Each of a toy quadcopter's four motors is dropped into a moulded cup and needs a part on top that keeps it there against 0.27 N of propeller pull and the jolts of crashes, and centres its upper end. Measured on the rotor axis from the floor, the motor's top face is at z 21.5 with a boss 2.6 mm across and 0.8 mm high round a turning 0.8 mm shaft, and the propeller's hub starts at z 23.7. The cup is 9.3 mm across at z 16.5, slightly less at its rim at z 21.4, and has three barbs 1.8 mm wide, at 0° and ±90°, with flat undersides at z 16.5, 5.2 mm from the axis and ramped above, while an arm blocks the fourth side; that makes 800,000 caps a year.

Caught between a motor and a spinning hub, the cap has 2.2 mm of height and must go on by a push. It is a polypropylene injection moulding with three snap loops, which leaves the arm's side free.

The disc is 1.1 mm thick with a 0.4 mm collar, so 0.7 mm stays clear under the hub. It rests on the motor, since the cup's rim lies 0.1 mm lower. The 2.6 mm hole centres the boss, and a 0.4 mm lead-in finds it.

Each loop is 4.2 mm wide and 1 mm thick, with a 2 mm slot for the barb. It spreads by 0.53 mm to pass: over the 5.2 mm from the disc's underside to the cross bar, strain is 1.5 × 1 × 0.53 / 5.2² = 2.9 %, which polypropylene stands. The cross bar ends 0.2 mm under the barb.

The slots are open at the top, so the mould forms them from above without slides.

The part in build123d (millimetres):

```python
"""Motor cap."""

import functools
import math
from build123d import *

WALL = 1
PLAY = 0.1
MOTOR_L = 16
MOTOR_Z = 5.5
MOTOR_BOSS_D = 2.6
MOTOR_TOP_Z = MOTOR_Z + MOTOR_L
FRAME_Z = 16.5
CUP_D = 9.3
CUP_DRAFT = 0.75
BORE_DRAFT = 0.55
CUP_LEAD = 0.3
BARB_ANGLES = (-90, 0, 90)
BARB_W = 1.8
CAP_D, CAP_T, CAP_EDGE_R, COLLAR_D, COLLAR_H = 8.2, 1.1, 0.5, 4.4, 0.4
CAP_LEAD = 0.4  # finds the motor's boss
LOOP_R, LOOP_W, LOOP_Z = (CUP_D - PLAY) / 2, 4.2, 15.1
STANDING = (Align.CENTER, Align.CENTER, Align.MIN)


def slope(degrees):
    return math.tan(math.radians(degrees))


def level(z):
    return Plane.XY.offset(z)


def make_loop():
    """One spring loop of the motor cap, toward +x."""
    top, out, lean = MOTOR_TOP_Z + CAP_T - 2 * PLAY, LOOP_R + WALL, (MOTOR_TOP_Z - LOOP_Z) * slope(CUP_DRAFT)
    with BuildPart() as loop:
        with BuildSketch(Plane.XZ):
            Polygon((CAP_D / 4, MOTOR_TOP_Z), (LOOP_R, MOTOR_TOP_Z), (LOOP_R + lean, LOOP_Z + CUP_LEAD), (LOOP_R + lean + CUP_LEAD, LOOP_Z), (out + lean, LOOP_Z),
                    (out, MOTOR_TOP_Z), (LOOP_R + 2 * PLAY, top), (CAP_D / 4, top), align=None)
        extrude(amount=LOOP_W, both=True)
        with BuildSketch(level(LOOP_Z)):
            Rectangle(2 * CUP_D, LOOP_W)
        extrude(amount=top - LOOP_Z, taper=BORE_DRAFT, mode=Mode.INTERSECT)
        with BuildSketch(level(FRAME_Z - 2 * PLAY)):
            Rectangle(2 * CUP_D, BARB_W + 2 * PLAY)
        extrude(amount=top - LOOP_Z, taper=-BORE_DRAFT, mode=Mode.SUBTRACT)
    return loop.part


@functools.cache
def make_motor_cap():
    loop = make_loop()
    with BuildPart() as cap:
        with Locations((0, 0, MOTOR_TOP_Z)):
            Cylinder(CAP_D / 2, CAP_T, align=STANDING)
        fillet(cap.edges().group_by(Axis.Z)[-1], CAP_EDGE_R)
        with Locations(*[Rotation(0, 0, a) for a in BARB_ANGLES]):
            add(loop)
        with Locations((0, 0, MOTOR_TOP_Z + CAP_T)):
            Cone(COLLAR_D / 2, (COLLAR_D - COLLAR_H) / 2, COLLAR_H, align=STANDING)
        with Locations(Location((0, 0, MOTOR_TOP_Z), (180, 0, 0))):
            CounterSinkHole(MOTOR_BOSS_D / 2, MOTOR_BOSS_D / 2 + CAP_LEAD, CAP_T + COLLAR_H, 90)
    return cap.part


result = make_motor_cap()
```
